Solar panels on a satellite fold flat against each other and open once, through 180°. Design the half of a hinge that holds the pin.
- Datum: the pin's axis, at the hinge's middle.
- Panel: 20 mm honeycomb core, from 8.5 to 28.5 mm to one side of the axis. Its edge is 25 mm from the axis, with a bonding pocket 140 mm wide and 40 mm deep.
- Pin: 7.96 mm, slid in by hand and locked to this part by one 3 mm cross pin, at either end.
- Mating half: its lugs lie 47 to 56 mm either side of the middle. A spring 17 mm across fills the room between them. In one of the two hinges on a panel's edge the lugs float 4 mm each way; in the other, bearing flanges 15 mm across on their outer faces leave 0.2 mm of play at each end.
- Open, the halves meet in the plane through the axis. A 0.4 mm steel leaf from the mating half lies on this part's outer face; its catching edge is 15.2 mm from that plane. The latch must hold 30 N·m.
- 88 a year.

The latch picks the alloy. The leaf pulls 28.5 mm from the pin, so 30 N·m is 1,050 N. It bears on a tooth 10 mm wide over the leaf's 0.4 mm: 263 MPa. That is close to the yield of 6061-T6, so the part is milled from 7075-T6.

The body is a bar 140 × 20 × 65 mm, as thick as the core. Its last 40 mm is bonded into the panel. It starts 8.5 mm from the axis, as the core does, which is also the spring's outer radius.

Two lugs, 10 mm wide, stand at its ends with 120 mm between them. That gives the mating half its 4 mm of float, or room for its flanges with 0.2 mm of play. Each has an 8 mm pin hole and a 3 mm cross hole.

The stop face is a pad 84 mm wide; beyond it the bar is cut back by 3 mm, so contact stays in the middle. The tooth is 1.2 mm high, with a chamfer toward the stop face and a square edge behind. The leaf's catching edge comes down on the flat between them, 12.7 mm from the stop plane, and slides off the square edge.

The part in OpenSCAD (millimetres):

```openscad
// Hinge fork.

$fn = 96;

CORE = 20;
SKIN = 1;
PANEL = CORE + 2 * SKIN;
MOUNT_Z = -28;
WING_PITCH = 37;
YOKE_OFF = 54;
HINGE_W = 140;
HINGE_REACH = 25;
HINGE_TANG = 40;
HINGE_EYE = 8;
HINGE_PIN = 8;
FORK_LUGS = [60, 70];
HINGE_PAD = 42;
HINGE_RELIEF = 3;
CROSS_PIN = 3;
TOOTH_W = 10;
TOOTH_H = 1.2;
TOOTH_ZS = [11, 15];
TOOTH_LEAD = 0.8;
ROOT_T = 8;

BAR_Y = (WING_PITCH - CORE) / 2;
ROOT_BAR = YOKE_OFF - WING_PITCH / 2 + PANEL + MOUNT_Z - ROOT_T;
MILL_CORNER = 3.2;
BACK_Y = BAR_Y + CORE;
length = HINGE_REACH + HINGE_TANG;

touch = HINGE_EYE / sqrt(2);
heel = -2 * touch - BAR_Y;
cove = HINGE_EYE + HINGE_RELIEF;
eps = 0.01;

// Extrudes a (y, z) profile along x, starting at the given x.
module along_x(x, width) {
    translate([x, 0, 0])
        rotate([90, 0, 90])
            linear_extrude(width)
                children();
}

module lug() {
    corner = [BAR_Y - MILL_CORNER, heel - MILL_CORNER * tan(22.5)];
    difference() {
        union() {
            polygon(concat(
                [[-touch, -touch]],
                [for (i = [0:12]) let (a = 45 - i * 45 / 12)
                    corner + MILL_CORNER * [cos(a), sin(a)]],
                [[BAR_Y, -ROOT_BAR], [cove, -ROOT_BAR], [cove, 0], [0, 0]]
            ));
            circle(HINGE_EYE);
        }
        circle(HINGE_PIN / 2);
    }
}

module relief() {
    hull()
        for (y = [cove, cove + 2 * CORE])
            translate([y, 0])
                circle(HINGE_RELIEF);
}

module tooth() {
    polygon([
        [BACK_Y - eps, -TOOTH_ZS[0]],
        [BACK_Y + TOOTH_H - TOOTH_LEAD, -TOOTH_ZS[0]],
        [BACK_Y + TOOTH_H, -TOOTH_ZS[0] - TOOTH_LEAD],
        [BACK_Y + TOOTH_H, -TOOTH_ZS[1]],
        [BACK_Y - eps, -TOOTH_ZS[1]]
    ]);
}

difference() {
    union() {
        translate([-HINGE_W / 2, BAR_Y, -length])
            cube([HINGE_W, CORE, length]);
        for (x = [FORK_LUGS[0], -FORK_LUGS[1]])
            along_x(x, FORK_LUGS[1] - FORK_LUGS[0])
                lug();
        along_x(-TOOTH_W / 2, TOOTH_W)
            tooth();
    }

    // relief either side of the stop face
    for (x = [HINGE_PAD, -HINGE_PAD - HINGE_W])
        along_x(x, HINGE_W)
            relief();

    // cross pin holes
    for (s = [-1, 1])
        translate([s * (FORK_LUGS[0] + FORK_LUGS[1]) / 2, -HINGE_EYE - 1, 0])
            rotate([-90, 0, 0])
                cylinder(d = CROSS_PIN, h = 2 * HINGE_EYE + 5);
}
```
